Inside a 24 kV elbow, a cable lug and a contact pin meet at a right angle with air round them, and this part must put that air at the conductor's voltage so that it carries no field. Take the crossing of the two axes as datum. The lug's 18.5 mm head reaches from 16 mm below to 9 mm above it, with flats 12 mm apart from 10 mm below upwards; its barrel ends 70 mm down, and cable insulation of 20.5 to 23.5 mm follows. The pin's 14 mm shank runs out to 31.5 mm, its pilot stands 3 mm out of the lug's far side, and the bushing's 31 mm tip arrives at 32 mm. Earthed surfaces surround it at 26 mm radius along the cable and about 28 mm at the bushing's tip. Nearer still is a test electrode, earthed by its cap: its flat face, 22 mm across, stands 22 mm from the cable's axis, 67 mm down on the side away from the bushing. Insulation injected between must hold 125 kV impulse.

Conductive EPDM does this job: it squeezes onto the lug for contact and bonds to the insulation, so no air gap is left on the outside. It is injection-moulded on two cores that meet inside, with bores that step down inwards so that both can leave.

Along the cable it is 28 mm across, which leaves 12 mm of insulation and a peak of 125/(14 × ln(26/14)) = 14.4 kV/mm on impulse. At the test electrode only 8 mm is left, and the peak can reach 125/(14 × ln(22/14)) = 19.8 kV/mm, so that is what the insulation must bear. It runs 89 mm down, 19 mm past the barrel, so the cable's insulation enters it. The other arm ends in a lip that laps the bushing's tip by 5 mm. Outer ends are rounded to keep the field down.

The pocket is 0.4 mm tight on the lug's head, both round and across the flats, so it makes contact and squares the thread to the pin. A groove in its wall clears the pilot. The pin's bore is 14.4 mm.

CAD program (FreeCAD, mm):

```python
"""Inner screen. The axes cross at the origin; the cable runs down along -Y and the pin out along -X."""

import math

import FreeCAD as App
import Part
from FreeCAD import Vector

BUSHING_TIP_D, BUSHING_FOOT_D, BUSHING_L, BUSHING_COLLAR_D = 31, 32.5, 48, 48.5
SOCKET_GRIP, CUFF_GRIP = 1.5, 1  # the rubber is this much smaller across
SOCKET_TIP_R, SOCKET_FOOT_R = (BUSHING_TIP_D - SOCKET_GRIP) / 2, (BUSHING_FOOT_D - SOCKET_GRIP) / 2
CUFF_BORE_R, CUFF_L = (BUSHING_COLLAR_D - CUFF_GRIP) / 2, 9
MOUTH_X = -89
SEAT_X = MOUTH_X + CUFF_L
FLOOR_X = SEAT_X + BUSHING_L
EDGE_BLEND = 1
CORNER_BLEND = 2
SHOULDER_BLEND = 6
CABLE_BORE_R = 9.75
COLLAR_Y = -167
LEAD_IN = 1.3
SLEEVE_R, SLEEVE_Y, SLEEVE_BLEND, DOME_BLEND, HUB_X, HUB_R = 14, -89, 4, 10, 2, 12.5
LIP_R, LIP_T, LIP_L, PIN_BORE_R = 18.2, 4.2, 5, 7.2
POCKET_GRIP, POCKET_RAMP, PILOT_GROOVE_R = 0.2, 5, 3.8
LUG_D = 18.5
LUG_FLATS = 12
LUG_HEAD_L = 25
LUG_HOLE_Z = 16
LUG_FLAT_Z = 6


def outline(points):
    """A face through corners (x, y) or rounded corners (x, y, radius)."""
    places = [Vector(p[0], p[1], 0) for p in points]
    corners = []
    for i, p in enumerate(points):
        corner = places[i]
        if len(p) == 2:
            corners.append([corner])
            continue
        radius = p[2]
        back = (places[i - 1] - corner).normalize()
        ahead = (places[(i + 1) % len(places)] - corner).normalize()
        half = back.getAngle(ahead) / 2
        reach = radius / math.tan(half)
        middle = corner + (back + ahead).normalize() * (radius / math.sin(half) - radius)
        corners.append([corner + back * reach, middle, corner + ahead * reach])

    edges = []
    for i, corner in enumerate(corners):
        if len(corner) == 3:
            edges.append(Part.Arc(*corner).toShape())
        following = corners[(i + 1) % len(corners)]
        edges.append(Part.LineSegment(corner[-1], following[0]).toShape())
    return Part.Face(Part.Wire(edges))


def turned(points, axis):
    """A half section revolved about an axis."""
    return outline(points).revolve(Vector(0, 0, 0), axis, 360)


def on_pin_axis(*points):
    return turned(points, Vector(1, 0, 0))


def on_cable_axis(*points):
    return turned(points, Vector(0, 1, 0))


def socket_room():
    """Room for the interface A bushing and the pin's shank."""
    return on_pin_axis((MOUTH_X, 0), (MOUTH_X, CUFF_BORE_R), (SEAT_X, CUFF_BORE_R), (SEAT_X, SOCKET_FOOT_R, EDGE_BLEND),
                       (FLOOR_X, SOCKET_TIP_R), (FLOOR_X, PIN_BORE_R), (0, PIN_BORE_R), (0, 0))


def lug_room():
    """The cable's bore clears the lug. Its pocket squares the head to the pin, keeps the screen live and has a groove for the pilot."""
    top, step = LUG_HEAD_L - LUG_HOLE_Z, LUG_FLAT_Z - LUG_HOLE_Z
    r, flat = LUG_D / 2 - POCKET_GRIP, LUG_FLATS / 2 - POCKET_GRIP
    room = on_cable_axis((0, top), (r, top), (r, step - LEAD_IN), (CABLE_BORE_R, step - POCKET_RAMP), (CABLE_BORE_R, COLLAR_Y), (0, COLLAR_Y))
    cheek = outline([(flat, top), (flat, step + POCKET_RAMP), (CABLE_BORE_R, step), (CABLE_BORE_R, top)])
    cheek = cheek.extrude(Vector(0, 0, 2 * CABLE_BORE_R))
    cheeks = [cheek, cheek.mirror(Vector(0, 0, 0), Vector(1, 0, 0))]
    room = room.cut([c.translated(Vector(0, 0, -CABLE_BORE_R)) for c in cheeks])
    groove = Part.makeCylinder(PILOT_GROOVE_R, LUG_HEAD_L, Vector(flat, top, 0), Vector(0, -1, 0))
    return room.fuse(groove).removeSplitter()


def sleeve_outside():
    sleeve = on_cable_axis((0, SLEEVE_R), (SLEEVE_R, SLEEVE_R, DOME_BLEND), (SLEEVE_R, SLEEVE_Y, SLEEVE_BLEND), (0, SLEEVE_Y))
    hub = on_pin_axis((FLOOR_X, 0), (FLOOR_X, LIP_R - LIP_T), (FLOOR_X - LIP_L, LIP_R - LIP_T, CORNER_BLEND),
                      (FLOOR_X - LIP_L, LIP_R, CORNER_BLEND), (FLOOR_X, LIP_R, DOME_BLEND), (HUB_X, HUB_R, SHOULDER_BLEND), (HUB_X, 0))
    return sleeve.fuse(hub).removeSplitter()


screen = sleeve_outside().cut(socket_room()).cut(lug_room())

result = screen.removeSplitter()
Part.show(result)
```
